This cover closes the underside of a small waterproof servo and holds its circuit board. Take z from the cover's outer floor and x from the case's middle.

The aluminium case above is 40.5 x 20.5 mm and starts at z = 5.4. For x below -0.1 it has an eight-sided recess of 8.75 mm half width, with its roof at 10.2. The board is 1 mm thick, 17 mm wide, and runs from x = -18.5, where its end is eight-sided like the recess, to -0.3 with its underside at z = 9. It has 1.1 mm holes at (-14.9, ±5.2). The motor's end, 15 mm across at x = 9.55, hangs down to 3.3, its 5 mm rear boss to 2.3 and its tags to 1.8.

Four 2 mm screws at (±18, ±8) come from below. Their heads are 3.8 mm across and 1 mm high, mustn't stand proud, and seal on O-rings 2 x 0.5. A 0.8 mm seal cord follows an eight-sided line of 9.3 mm half width. The lead's grommet, with a neck 6.3 mm wide and a 7.3 mm keeper, sits in the -x wall from z = 2. We need 20,000 a year.

Everything here can be formed in one pull, so the cover is moulded in glass-filled nylon with 0.6 degrees of draft. The sides of the grommet's notch, up to 6.9 mm deep, and the lip's cut ends, 3.6 mm high, have the same draft towards the top, 0.07 mm a side at most. Straight, they would drag along the steel as the cover leaves the mould.

The floor is 1.2 mm thick, which leaves 0.6 mm under the motor's tags. An eight-sided lip forms the inner wall of the seal's groove. The groove is 1.1 mm wide and 0.6 mm deep, so the cord is squeezed by a quarter. The wall outside it is only 0.5 mm along the sides, the price of keeping the case narrow.

Under the board the lip rises to z = 9 and carries its edge. Two 1 mm pegs on posts locate it, and the case's recess ends 0.2 mm above it, so a thick board can't hold the seam open.

Each corner is stepped up 1.1 mm to hide a screw head, with a seat 0.4 mm deep that squeezes the 0.5 mm O-ring by a fifth. The grommet's notch is 6 mm wide in the wall and 7.6 mm behind it, so the keeper can't pull through. In the wall its draft starts from 5.93 mm at the bottom, so the neck is still squeezed by 0.15 mm a side at the seam.

The part in build123d (millimetres):

```python
"""Bottom cover."""

import math
from build123d import *

CASE_L = 40.5
CASE_W = 20.5
CASE_R = 1
LOWER_SEAM = 5.4
DRAFT = 0.6
LEAD_IN = 0.3
END_X = 10  # centres of the eight-sided ends of rooms, lips and seals
CORNER_CORE = 7  # an eight-sided outline's corner radius is its half width less this
SCREW_X = 18
SCREW_Y = 8
CASE_SCREWS = [(i * SCREW_X, j * SCREW_Y) for i in (-1, 1) for j in (-1, 1)]
SCREW_CLEAR = 2.2
REBATE_HALF = 9.75
REBATE_H = 0.6  # squeezes the cord by a quarter
SEAT_LEAD = 0.2
LEDGE_HALF = 8.75
FLOOR_T = 1.2
CORNER_STEP_H, CORNER_STEP_R = 1.1, 2.25
WELL_HALF = 7.8
LIP_HALF, LIP_END = 8.65, -1.6  # the inner wall of the seal's groove all round; as far as LIP_END it rises to the board
PEGS, PEG_D, PEG_H, PEG_POST_D = [(-14.9, y) for y in (-5.2, 5.2)], 1, 0.9, 2  # locate the board on the lip
RING_SEAT_D, RING_SEAT_H = 3.2, 0.4  # for an O-ring 2 x 0.5
NOTCH_W, NOTCH_Z, KEEPER_W = 6, 2.1, 7.6
BOARD_Z = 9
UP = (Align.CENTER, Align.CENTER, Align.MIN)


def level(z, down=False):
    return Plane((0, 0, z), x_dir=(1, 0, 0), z_dir=(0, 0, -1 if down else 1))


def octagon_corners(half, start=None, end=None):
    """Corners of the eight-sided outline; start or end cuts it off square at that x."""
    side = half * math.tan(math.radians(22.5))
    right = [(END_X + side, -half), (END_X + half, -side), (END_X + half, side), (END_X + side, half)]
    left = [(-x, -y) for x, y in right]
    return ([(end, -half), (end, half)] if end is not None else right) + ([(start, half), (start, -half)] if start is not None else left)


def octagon(plane, half, start=None, end=None):
    with BuildSketch(plane) as outline:
        Polygon(*octagon_corners(half, start, end), align=None)
        fillet(outline.vertices(), half - CORNER_CORE)
    return outline.sketch


with BuildPart() as cover:
    with BuildSketch(level(LOWER_SEAM, down=True)):
        RectangleRounded(CASE_L, CASE_W, CASE_R)
    extrude(amount=LOWER_SEAM, taper=DRAFT)
    with BuildSketch():
        with GridLocations(2 * (SCREW_X + CORNER_STEP_R), 2 * (SCREW_Y + CORNER_STEP_R), 2, 2):
            RectangleRounded(4 * CORNER_STEP_R, 4 * CORNER_STEP_R, CORNER_STEP_R)
    extrude(amount=CORNER_STEP_H, mode=Mode.SUBTRACT)

    # the seal's groove, the lip that enters the middle case and holds the board up, and the board's pegs
    seal_floor = LOWER_SEAM - REBATE_H
    extrude(octagon(level(seal_floor), REBATE_HALF), REBATE_H, mode=Mode.SUBTRACT)
    with BuildPart() as lip:
        extrude(octagon(level(seal_floor), LIP_HALF), BOARD_Z - seal_floor, taper=DRAFT)
        chamfer(lip.edges().group_by(Axis.Z)[-1], LEAD_IN)
        with BuildSketch(level(LOWER_SEAM)):
            with Locations((LIP_END, 0)):
                Rectangle(CASE_L, CASE_W, align=(Align.MIN, Align.CENTER))
        extrude(amount=BOARD_Z, taper=-DRAFT, mode=Mode.SUBTRACT)
    extrude(octagon(level(BOARD_Z, down=True), WELL_HALF - 0.04), BOARD_Z - FLOOR_T, taper=DRAFT, mode=Mode.SUBTRACT)
    with BuildSketch(level(FLOOR_T)):
        with Locations(*PEGS):
            Circle(PEG_POST_D / 2)
    extrude(amount=BOARD_Z - FLOOR_T, taper=DRAFT)
    with Locations(*[(x, y, BOARD_Z) for x, y in PEGS]):
        Cylinder(PEG_D / 2, PEG_H, align=UP)
    chamfer(cover.edges().group_by(Axis.Z)[-1], SEAT_LEAD)

    # notch for the grommet, wider inside for its keeper; drafted, with NOTCH_W at the seam
    for length, width in ((4, NOTCH_W - 0.07), (2, KEEPER_W)):
        with BuildSketch(level(NOTCH_Z)):
            with Locations((2 - END_X - LEDGE_HALF, 0)):
                Rectangle(length, width, align=(Align.MAX, Align.CENTER))
        extrude(amount=BOARD_Z, taper=-DRAFT, mode=Mode.SUBTRACT)
    with Locations(*[(x, y, CORNER_STEP_H) for x, y in CASE_SCREWS]):
        Cylinder(RING_SEAT_D / 2, RING_SEAT_H, align=UP, mode=Mode.SUBTRACT)
    with BuildSketch(level(CORNER_STEP_H)):
        with Locations(*CASE_SCREWS):
            Circle(SCREW_CLEAR / 2 + 0.03)
    extrude(amount=LOWER_SEAM - CORNER_STEP_H, taper=DRAFT, mode=Mode.SUBTRACT)

result = cover.part
```
